Design an open propeller for a survey boat's thruster. Distances run aft from the drive cone's end face, which is 12 mm across.

The cone has a tongue across its end, 3.9 mm wide and 2.5 mm high. A stud on the axis is 4.97 mm thick up to 25 mm, then M4 up to 37.5 mm. The retaining washer bears at 32 mm. The hull's bottom is 70 mm from the axis.

The motor turns at about 2,270 rpm with the boat tied up and 2,770 rpm at 4 m/s. It gives 1.4 N m at the propeller continuously and 1.95 N m at most. We want 70 N tied up and 30 N at 4 m/s, and it must also run astern. A hub fitted back to front must not go fully home. Sand and salt water; 150 a year.

The hull leaves room for 104 mm across, with 18 mm to spare at the tips. A pitch of 117 mm advances 5.4 m/s at 2,770 rpm, enough slip at 4 m/s to make thrust. Three broad blades, up to 62.5 mm in chord, should give about 57 N for each N m when tied up, so 1.4 N m gives about 80 N. Both thrusts are to be tested.

Twisted blades are slow to mill from solid, so the propeller is investment cast in A356 and painted; only the hub is faced, bored and slotted, in one set-up. The blades thin from 3.5 mm at the root to 1.3 mm at the tip.

The hub grows from 12 to 15 mm behind the cone. A slot 4 mm wide and 3.3 mm deep takes the tongue without bottoming. The bore is 5 mm for 26 mm, then 4.5 mm: turned round, the hub stops on the stud's shoulder.

The part in build123d (millimetres):

```python
"""Propeller. The hub's front face, which meets the cone's end face, is at z = 0; aft is -z."""

import math
from build123d import *

LEAD_IN = 0.4
M4_CLEAR = 4.5
NECK_D = 12
STUB_BORE = 5
HUB_D, HUB_L, HUB_NOSE_L, HUB_TAIL_R = 15, 32, 3, 1.5
HUB_SEAT_L = 26
DOG_SLOT_W, DOG_SLOT_DEPTH = 4, 3.3
BLADES, BLADE_ANGLE = 3, 43  # from the dog's slot to the first blade
BLADE_EDGE_R, BLADE_CAMBER, FULL_CAMBER_CHORD = 0.6, 0.05, 50
BLADE_ROWS = [  # flat sections: radius, chord, pitch at mid-chord, skew, rake from the hub's front, thickness
    (2, 16, 83, -2, 19.5, 3.6),
    (7, 31.5, 84, 0, 16.5, 3.5),
    (12, 45, 84, 1, 15.2, 3.3),
    (18, 56.5, 85, 1.5, 15.5, 3),
    (25, 62.5, 90, 0.5, 17.3, 2.7),
    (32, 60.5, 101, -2.5, 19.3, 2.4),
    (38, 53, 113, -5.5, 20.4, 2.1),
    (43, 43, 121, -7.5, 20.9, 1.8),
    (46.5, 32, 125, -8.5, 21, 1.6),
    (48.8, 19, 126, -8.5, 21, 1.4),
    (49.7, 7, 126, -8.5, 21, 1.3),
]
HANGING = (Align.CENTER, Align.CENTER, Align.MAX)


def rim(part, d, z):
    """The circular edges of diameter d at height z."""
    return part.edges().filter_by(GeomType.CIRCLE).filter_by(lambda e: abs(2 * e.radius - d) < 0.001 and abs(e.arc_center.Z - z) < 0.001)


def blade_plane(radius, chord, pitch, skew, rake, thickness):
    """A row's plane: x runs along the chord to the leading edge, y toward the blade's back."""
    angle = math.atan2(pitch, 2 * math.pi * radius)
    return Plane((radius, skew, -rake), x_dir=(0, math.cos(angle), math.sin(angle)), z_dir=(1, 0, 0))


def blade_camber(chord):
    return BLADE_CAMBER * chord * min(1, chord / FULL_CAMBER_CHORD)


def make_blade():
    with BuildPart() as blade:
        for row in BLADE_ROWS:
            half, camber, thickness = row[1] / 2 - BLADE_EDGE_R, blade_camber(row[1]), row[5]
            with BuildSketch(blade_plane(*row)):
                with BuildLine():
                    back = Spline((half, BLADE_EDGE_R), (0, camber + thickness / 2), (-half, BLADE_EDGE_R))
                    ThreePointArc(back @ 1, (-half - BLADE_EDGE_R, 0), (-half, -BLADE_EDGE_R))
                    face = Spline((-half, -BLADE_EDGE_R), (0, camber - thickness / 2), (half, -BLADE_EDGE_R))
                    ThreePointArc(face @ 1, (half + BLADE_EDGE_R, 0), back @ 0)
                make_face()
        loft()
    return blade.part


def make_propeller_casting():
    blade = make_blade()
    with BuildPart() as casting:
        Cylinder(HUB_D / 2, HUB_L, align=HANGING)
        fillet(rim(casting, HUB_D, -HUB_L), HUB_TAIL_R)
        chamfer(rim(casting, HUB_D, 0), (HUB_D - NECK_D) / 2, HUB_NOSE_L, reference=casting.faces().sort_by(Axis.Z)[-1])
        with PolarLocations(0, BLADES, BLADE_ANGLE):
            add(blade)
    return casting.part


casting = make_propeller_casting()
with BuildPart() as propeller:
    add(casting)
    CounterSinkHole(STUB_BORE / 2, STUB_BORE / 2 + LEAD_IN, HUB_SEAT_L, 90)
    Hole(M4_CLEAR / 2, HUB_L)
    Box(HUB_D + 1, DOG_SLOT_W, DOG_SLOT_DEPTH, align=HANGING, mode=Mode.SUBTRACT)

result = propeller.part
```
